Twelve tool grips ride on this carousel plate at equal 30 degree steps. Any grip must be replaceable without teaching its position again.

Datum: the axis at the top face, where the hub sits.
- Hub: 78 diameter, spigot 39.96 x 6, six M6 threads on a 60 circle. Midway between two of them a 6 mm dowel stands 6 mm down.
- Grips: they sit 4 mm below the hub's face, from 105.3 mm radius outward. Each has two M6 brass bushes at 116 mm along its centreline, 14.5 mm either side of it. A bush has a 10 mm shoulder and a spigot 7.98 x 2.5. Screws come from below.
- Tool flanges, 63 diameter, hang on a 168 mm radius and pass the plate's edge.

Each tool weighs 30 N and is pushed in or out with up to 150 N. Drive torque peaks at 130 N m. Keep the inertia low. 300 a year, in coolant mist.

Position is the main demand, so the plate locates everything from its own bore. It is turned from a 6061 blank, then drilled and milled, and anodised. Aluminium keeps the inertia down.

At 270 diameter the edge clears the tool flanges by 1.5 mm. The middle is 17 thick and the rim 13, with the step at 210 diameter, 0.3 mm inside the grips' backs.

Each grip has one round socket of 8 mm and one slot 8.04 wide, both 3 deep. The socket fixes the place and the slot the angle. The slot's 0.6 mm of extra length takes up differences in bush spacing. All are cut in one set-up with the bore. Screw heads are sunk 7 mm, which leaves 3 mm of metal under each socket.

The dowel stands in a radial slot 6.02 wide, so it sets the angle and does not fight the spigot. There are also four 12 mm holes on a 136 circle.

The model, in FreeCAD:

```python
"""Disc. The origin is on the axis at the underside; the top face, where the hub sits, is at z = 17."""

from math import cos, radians, sin

import FreeCAD as App
import Part
from FreeCAD import Vector

Z = Vector(0, 0, 1)
CLEAR = 6.6
CBORE = 11
CBORE_DEEP = 7
STATIONS = 12
DISC_D, DISC_T, RIM_T, STEP_D = 270, 17, 13, 210
DISC_HOLE, DISC_HOLE_CIRCLE, DISC_HOLE_START = 12, 136, 30
HUB_SPIGOT = 40
HUB_CIRCLE = 60
HUB_SCREWS = 6
DOWEL_ANGLE = 30
DOWEL_SLOT, DOWEL_SLOT_DEEP, SOCKET_D, FORK_SLOT_W, SOCKET_DEEP, LOCATING_TRAVEL = 6.02, 8, 8, 8.04, 3, 0.6
TOOL_CIRCLE = 336
BUSH_PITCH = 29
BUSH_BACK = 52


def ring(circle, count, start=0):
    angles = [radians(start + 360 * k / count) for k in range(count)]
    return [Vector(circle / 2 * cos(a), circle / 2 * sin(a), 0) for a in angles]


def row(pitch, count=2):
    return [pitch * (k - (count - 1) / 2) for k in range(count)]


def cylinders(points, diameter, z, height):
    """Upright cylinders at the points, with their base on the plane z."""
    return [Part.makeCylinder(diameter / 2, height, p + Vector(0, 0, z)) for p in points]


def slot(point, width, z, height, angle=0):
    """An upright slot at the point, with its base on the plane z."""
    c, r = LOCATING_TRAVEL / 2, width / 2
    outline = [
        Part.LineSegment(Vector(-c, -r, 0), Vector(c, -r, 0)),
        Part.Arc(Vector(c, -r, 0), Vector(c + r, 0, 0), Vector(c, r, 0)),
        Part.LineSegment(Vector(c, r, 0), Vector(-c, r, 0)),
        Part.Arc(Vector(-c, r, 0), Vector(-c - r, 0, 0), Vector(-c, -r, 0)),
    ]
    solid = Part.Face(Part.Wire([e.toShape() for e in outline])).extrude(Vector(0, 0, height))
    solid.Placement = App.Placement(point + Vector(0, 0, z), App.Rotation(Z, angle))
    return solid


FORK_TURNS = [360 * k / STATIONS for k in range(STATIONS)]
BUSH_HOLES = [Vector(x, TOOL_CIRCLE / 2 - BUSH_BACK, 0) for x in row(BUSH_PITCH)]
FORK_HOLES = [App.Rotation(Z, turn).multVec(p) for turn in FORK_TURNS for p in BUSH_HOLES]
FORK_SOCKETS, FORK_SLOT = FORK_HOLES[::2], FORK_HOLES[1]
DISC_HOLES = ring(DISC_HOLE_CIRCLE, 4, DISC_HOLE_START)
HUB_HOLES = ring(HUB_CIRCLE, HUB_SCREWS)
DOWEL = ring(HUB_CIRCLE, 1, DOWEL_ANGLE)[0]

disc = Part.makeCylinder(DISC_D / 2, RIM_T)
disc = disc.fuse(Part.makeCylinder(STEP_D / 2, DISC_T)).removeSplitter()

disc = disc.cut(Part.makeCylinder(HUB_SPIGOT / 2, DISC_T))
disc = disc.cut(cylinders(DISC_HOLES, DISC_HOLE, 0, DISC_T))
disc = disc.cut(cylinders(FORK_HOLES + HUB_HOLES, CLEAR, 0, DISC_T))
disc = disc.cut(cylinders(FORK_HOLES + HUB_HOLES, CBORE, 0, CBORE_DEEP))

# a socket and a slot locate each fork by its bushes
disc = disc.cut(cylinders(FORK_SOCKETS, SOCKET_D, RIM_T - SOCKET_DEEP, SOCKET_DEEP))
fork_slot = slot(FORK_SLOT, FORK_SLOT_W, RIM_T - SOCKET_DEEP, SOCKET_DEEP)
disc = disc.cut([fork_slot.rotated(Vector(0, 0, 0), Z, turn) for turn in FORK_TURNS])

# for the hub's dowel
disc = disc.cut(slot(DOWEL, DOWEL_SLOT, DISC_T - DOWEL_SLOT_DEEP, DOWEL_SLOT_DEEP, DOWEL_ANGLE))

result = disc.removeSplitter()
Part.show(result)
```
